- Holds and insulates 60 pins in a cable plug, and guides them into the controller's socket.
- Datum: centre of the pin field.
- Pins: 1.8 mm shanks in rows at z = ±5.3, 21 each, pitch 4, x = -40 to 40; 14 more at z = 0, x = -34 to 18. Four 2.5 mm shanks at z = 0, x = -40, 22, 28 and 34. Tips stand 7 mm above the face that carries the pins.
- Retainer: a plate of 99.5 x 17.5 mm, 1.8 mm thick, is bonded to that face inside the shroud. It traps the pins' collars, so the shanks may sit loosely in the block's holes.
- Socket: accepts a shroud of 105 x 23 mm outside. Its own block, 100 x 18 mm, enters the shroud; at x = -50 it has two slots 4 deep and 2.4 wide, at z = ±5.3. A reversed socket must not touch the pins.
- Two lock arms pass at z = ±9.8 to ±11.3 and sweep x = -8 to 8.
- M2.5 screws at x = ±47 hold the block against 100 N of mating force.
- 120 V working, 1,500 V test; 0 to 60 C. Yearly need: 2,000.

Sixty accurate holes in an insulator call for injection moulding, and 2,000 a year pays for the mould. Glass-filled flame-retardant PBT is stiff and insulates well.

The shroud stands 9.5 mm above the floor, so it guides the socket before the 7 mm pins meet it. Two keys at one end run up to the rim and stop a reversed socket 2.5 mm short of the pins. Walls are about 2 mm with 1 degree of draft.

The lock arms need 17 mm notches through both long walls and the floor's edges. That leaves a floor 18 mm wide and 3 mm thick at mid-span, where 100 N over 94 mm gives 1,175 N mm. Less two pin holes, the bare floor is 14 mm wide and would see 56 MPa. Four ribs behind it, 4 mm high and 1.8 mm thick, run between and beside the pin rows and bring that to about 18 MPa.

The part in CadQuery (millimetres):

```python
"""Pin block. z runs from the back of the floor toward the mouth.

The origin is the centre of the pin field, on the back of the floor; the brief's z is y here.
"""

from math import radians, tan
import cadquery as cq

RUN = 0.2
EDGE = 0.5
DRAFT = 2
M2_5_WIDE = 3.1
MOUTH = 110
SHROUD_L, SHROUD_H, SHROUD_WALL, SHROUD_Y, NOTCH = 105, 23, 2, 2.5, 17
FLOOR_Y, FLOOR_T = 12, 3
FLOOR_RIB_L, FLOOR_RIB_T, FLOOR_RIB_H = 80, 1.8, 4  # they carry the mating force past the notches
POLAR_KEY_L, POLAR_KEY_T = 4, 1.6  # two ribs on one end wall stop a reversed socket 2.5 before the pins
PITCH, ROW, COLUMNS, MOUNT_SPAN = 4, 5.3, 21, 94  # mates with the controller's 60-way rack-and-panel socket
SIGNAL, POWER = (1, 1.8, 2.3, 1.1), (1.6, 2.5, 3, 1.7)
PIN_XS = [MOUTH / 2 + (k - (COLUMNS - 1) / 2) * PITCH for k in range(COLUMNS)]
SIGNAL_PINS = sorted([(x, z) for x in PIN_XS for z in (-ROW, ROW)] + [(x + PITCH / 2, 0) for x in PIN_XS[1:15]])
POWER_PINS = [(PIN_XS[0], 0)] + [(PIN_XS[17] + k * 1.5 * PITCH, 0) for k in (1, 0, -1)]  # three phases that stand apart, and earth beside the signals


def taper(depth, angle=DRAFT):
    """What draft takes off a width or diameter."""
    return 2 * depth * tan(radians(angle))


def rounded(length, height, radius):
    """A rectangle with rounded corners."""
    return cq.Sketch().rect(length, height).vertices().fillet(radius)


high = FLOOR_Y + FLOOR_T - SHROUD_Y
block = cq.Workplane("XY").placeSketch(rounded(SHROUD_L, SHROUD_H, 2)).extrude(high, taper=1)
cavity = (
    cq.Workplane("XY", origin=(0, 0, high))
    .placeSketch(rounded(SHROUD_L - 2 * SHROUD_WALL, SHROUD_H - 2 * SHROUD_WALL, 1))
    .extrude(FLOOR_T - high, taper=1)
)
block = block.cut(cavity)
block = block.faces("|Z").faces("<Z[1]").edges().fillet(EDGE)

# notches for the hooks
notches = (
    cq.Workplane("XY", origin=(0, 0, high))
    .rarray(1, SHROUD_H, 1, 2)
    .rect(NOTCH + taper(high, 1), 2 * SHROUD_WALL + 1)
    .extrude(-high, taper=1)
)
block = block.cut(notches)

# polarising keys, widest at the floor
key_l = POLAR_KEY_L + SHROUD_WALL / 2
key_x = (SHROUD_WALL - SHROUD_L + key_l) / 2
spread = taper(high - FLOOR_T, 1)
keys = (
    cq.Workplane("XY", origin=(0, 0, FLOOR_T))
    .pushPoints([(key_x, z) for z in (-ROW, ROW)])
    .rect(key_l + spread, POLAR_KEY_T + spread)
    .extrude(high - FLOOR_T, taper=1)
)
block = block.union(keys)

# ribs beside each row
ribs = (
    cq.Workplane("XY")
    .rarray(1, ROW, 1, 4)
    .slot2D(FLOOR_RIB_L, FLOOR_RIB_T)
    .extrude(-FLOOR_RIB_H, taper=1)
)
block = block.union(ribs)

for size, places in ((SIGNAL, SIGNAL_PINS), (POWER, POWER_PINS)):
    block = block.cut(
        cq.Workplane("XY")
        .pushPoints([(x - MOUTH / 2, z) for x, z in places])
        .circle((size[1] + RUN) / 2)
        .extrude(FLOOR_T)
    )
block = block.cut(
    cq.Workplane("XY").rarray(MOUNT_SPAN, 1, 2, 1).circle(M2_5_WIDE / 2).extrude(FLOOR_T)
)

result = block
```
